A flat lithium cell rides under a toy quadcopter and is taken out by hand for charging. Datum: floor under the centre, y toward the tail, z up, mm.
- Cell: 20 wide, 7.5 high, 13.5 g. In place it spans y -20 to 23, with its underside at z 6.8.
- It slides in and out at the tail, without tools.
- A foam pad above presses it down with about 3 N. Stops above let it lift 1.0.
- Mounting: face at z 15.1, four 1.4 screws from below at (±13.2, ±9), heads 2.7 dia.
- Landing legs limit the width to x ±15.9 at the mounting face (±11.5 beyond y ±14, where they have gussets) and ±15 below z 12.
- Shield the soft underside of the cell; stay at least 4 above the floor.
- A crash drives the cell toward nose or tail with 20 N.
- 100,000 a year.

PP is chosen because the latch must bend each time the cell is changed. The tray, its stop and its latch are then one moulding.

A 1.6 mm floor runs the whole length of the cell, and four straps, 6 mm wide, rise to the screw ears. The walls lean out by 3°, which frees the mould, and flare at the tail to lead the cell in.

At the nose a tab 10.3 mm wide, 1.2 mm thick and 2 mm high stops the cell. At 20 N its root sees 20 x 1 / (10.3 x 1.2²/6) = 8 MPa. At the tail a tongue cut free from the floor carries a lip, also 2 mm high. The cell can lift only 1.0 mm, so it clears neither while the tongue stays up. The cell rides in over three ramps behind the lip; a fingernail on the same ramps bends the tongue down to release it.

The tongue is the weaker end in a crash, and the 20 N set its thickness. At 0.9 mm, the cell meets the lip about 1.45 mm above the middle of the tongue's thickness, which bends the tongue's end down by 20 x 1.45 x 12² / (2 x 1300 x 0.61) = 2.6 mm. That is more than the lip's 2 mm, so the cell gets out. Tongue and floor are therefore 1.6 mm thick. The cell then pushes 1.8 mm above the middle, and the end sinks by 20 x 1.8 x 12² / (2 x 1300 x 3.41) = 0.6 mm. With the cell lifted by its 1.0 mm the push is 2.3 mm above the middle and the end sinks by 0.75 mm, which leaves 0.25 mm of lip behind the cell. These sums leave out the give of the floor at the tongue's root. The hold at 20 N is still to be tested, also with the cell lifted by its 1.0 mm.

The thicker floor adds 0.6 g, and its underside stays 5.2 above the floor under the aircraft (5.1 at the mouth). The fingernail needs about 10 N. Bending the tongue down by 2 mm stretches its root by 3 x 1.6 x 2 / (2 x 12²) = 3.3%, which PP bears often and ABS would not. A cell that rides in lifts by 1.0 mm and bends the tongue by the other 1.0, so the lip presses on its soft underside with 3 x 1300 x 3.41 x 1 / 12³ = 8 N. A fingernail on the ramps takes that off; whether the pouch gets scuffed without it is to be tested too.

CAD program (CadQuery, mm):

```python
"""Cell cradle. A tray that hangs on four straps and shields the whole underside of the cell, which lies between the tab at its nose and the catch at its tail."""

import math
import cadquery as cq

PLAY = 0.15
LUG_FOOT_D = 4.9
CELL_W = 20.0
POUCH_L = 40.0
PROTECTOR_L = 3.0
CELL_Z = 6.8
CELL_NOSE, CELL_TAIL = -POUCH_L / 2, POUCH_L / 2 + PROTECTOR_L
CRADLE_T, CRADLE_DRAFT, CRADLE_TOP, CRADLE_EAR_Z = 0.9, 3, 15.1, 13.0
FLOOR_T = 1.6  # floor and tongue; a thinner tongue bends down in a crash and lets the cell out
TAB_W, TAB_T, TAB_Z, STRAP_W = 10.3, 1.2, 8.8, 6.0
MOUTH_Y, MOUTH_END, MOUTH_Z, MOUTH_FLARE, MOUTH_DROP, MOUTH_LAND = 22.0, 24.5, 12.0, 1.5, 1.0, 0.7
CATCH_W = 10.0
CATCH_L = 12.0
CATCH_H = 2.0
CATCH_PLAY = 0.3
CATCH_SLOT = 1.0
CATCH_RAMP = 30
CATCH_RIBS = 3
CLEAR_D = 1.7
COUNTERBORE_D = 3.1
COUNTERBORE_H = 1.2
BODY_SCREW_X, BODY_SCREW_Y = 13.2, 9.0


def across(profile, width):
    """A profile drawn out to both sides of its plane."""
    return cq.Workplane("YZ").polyline(profile).close().extrude(width / 2, both=True)


CATCH_Y = CELL_TAIL + CATCH_PLAY
CATCH_ROOT = CATCH_Y - CATCH_L
CATCH_END = CATCH_Y + CRADLE_T + (CATCH_H + MOUTH_DROP) / math.tan(math.radians(CATCH_RAMP))


def cradle_side(z, outside=0.0):
    """Half the width of the cradle at a height, from its inner face outward."""
    return CELL_W / 2 + PLAY + (z - CELL_Z) * math.tan(math.radians(CRADLE_DRAFT)) + outside


def cradle_section(flare=0):
    """The tray's U; flare 1 is its mouth, where walls and floor lead the cell in and thin down to a land."""
    wall, base, wider, floor = (MOUTH_LAND, MOUTH_LAND, MOUTH_FLARE, CELL_Z - MOUTH_DROP) if flare else (CRADLE_T, FLOOR_T, 0, CELL_Z)
    half = [(cradle_side(z, wider + outside), z) for z, outside in ((floor - base, wall), (CRADLE_TOP, wall), (CRADLE_TOP, 0), (floor, 0))]
    outline = [*half, *[(-x, z) for x, z in reversed(half)], half[0]]
    return cq.Sketch().polygon(outline).vertices("<Y").fillet(0.8 if not flare else MOUTH_LAND)


def cell_catch():
    """A springy tongue of the floor. The cell rides in over its ramps, and its lip rises behind the cell; a fingernail bends it down."""
    under, top, low = CELL_Z - FLOOR_T, CELL_Z + CATCH_H, CELL_Z - MOUTH_DROP - MOUTH_LAND
    back, tip = CATCH_Y + CRADLE_T, (CATCH_END, CELL_Z - MOUTH_DROP)
    tongue = [(CATCH_ROOT, under), (CATCH_ROOT, CELL_Z), (CATCH_Y, CELL_Z), (CATCH_Y + 0.03, top), (back, top), (back + 0.05, low + CRADLE_T),
              (CATCH_END - 1.5, low + CRADLE_T), tip, (CATCH_END, low), (MOUTH_END, low), (MOUTH_Y, under)]
    catch = across(tongue, CATCH_W)
    rib = across([(back, top), tip, (back, tip[1])], CRADLE_T)
    for i in range(CATCH_RIBS):
        catch = catch.union(rib.translate(((i - (CATCH_RIBS - 1) / 2) * CATCH_W / CATCH_RIBS, 0, 0)))
    return catch


under, stop, strap_in, strap_out = CELL_Z - FLOOR_T, CELL_NOSE - 0.1, BODY_SCREW_Y - STRAP_W / 2, BODY_SCREW_Y + STRAP_W / 2
nose = stop - TAB_T
ear_root = cradle_side(CRADLE_TOP, 0.2)
ear = (
    cq.Workplane("XY", origin=(0, 0, CRADLE_EAR_Z))
    .moveTo(ear_root, -LUG_FOOT_D / 2)
    .lineTo(BODY_SCREW_X, -LUG_FOOT_D / 2)
    .threePointArc((BODY_SCREW_X + LUG_FOOT_D / 2, 0), (BODY_SCREW_X, LUG_FOOT_D / 2))
    .lineTo(ear_root, LUG_FOOT_D / 2)
    .close()
    .extrude(CRADLE_TOP - CRADLE_EAR_Z)
    .faces("<Z")
    .workplane(origin=(BODY_SCREW_X, 0, CRADLE_EAR_Z))
    .cboreHole(CLEAR_D, COUNTERBORE_D, COUNTERBORE_H, 3)
)
ears = ear.translate((0, BODY_SCREW_Y, 0)).mirror("XZ", union=True).mirror("YZ", union=True)
tab = (
    across([(nose, under), (stop, under), (stop, CELL_Z), (stop - 0.05, TAB_Z), (nose + 0.05, TAB_Z), (nose, CELL_Z)], TAB_W)
    .edges("|Y and >Z")
    .fillet(1.0)
)

tray = cq.Workplane("XZ", origin=(0, MOUTH_Y, 0)).placeSketch(cradle_section()).extrude(MOUTH_Y - nose)
mouth = (
    cq.Workplane("XZ", origin=(0, MOUTH_Y, 0))
    .placeSketch(cradle_section(), cradle_section(1).moved(cq.Location((0, 0, MOUTH_Y - MOUTH_END))))
    .loft(ruled=True)
)
# flanks: gussets behind the tab, a window between the straps and walls to the mouth
flanks = across(
    [(nose, 0), (MOUTH_END + 1, 0), (MOUTH_END + 1, CELL_Z), (MOUTH_END, CELL_Z), (MOUTH_END - 0.2, MOUTH_Z), (strap_out + 0.1, MOUTH_Z), (strap_out, CRADLE_TOP),
     (strap_in, CRADLE_TOP), (strap_in - 0.2, TAB_Z), (0.2 - strap_in, TAB_Z), (-strap_in, CRADLE_TOP), (-strap_out, CRADLE_TOP),
     (-strap_out - 0.1, CRADLE_EAR_Z), (nose, CELL_Z + 0.5)],
    2 * CELL_W,
)
# frees the catch
slot = (
    cq.Workplane("XY", origin=(0, CATCH_ROOT + CATCH_SLOT / 2, 0))
    .box(CATCH_W + 2 * CATCH_SLOT, 2 * CATCH_L, TAB_Z, centered=(True, False, False))
    .pushPoints([(-(CATCH_W + CATCH_SLOT) / 2, 0), ((CATCH_W + CATCH_SLOT) / 2, 0)])
    .circle(CATCH_SLOT / 2)
    .extrude(TAB_Z)
)
cradle = tray.union(mouth).intersect(flanks).cut(slot).union(tab).union(cell_catch()).union(ears)

result = cradle
```
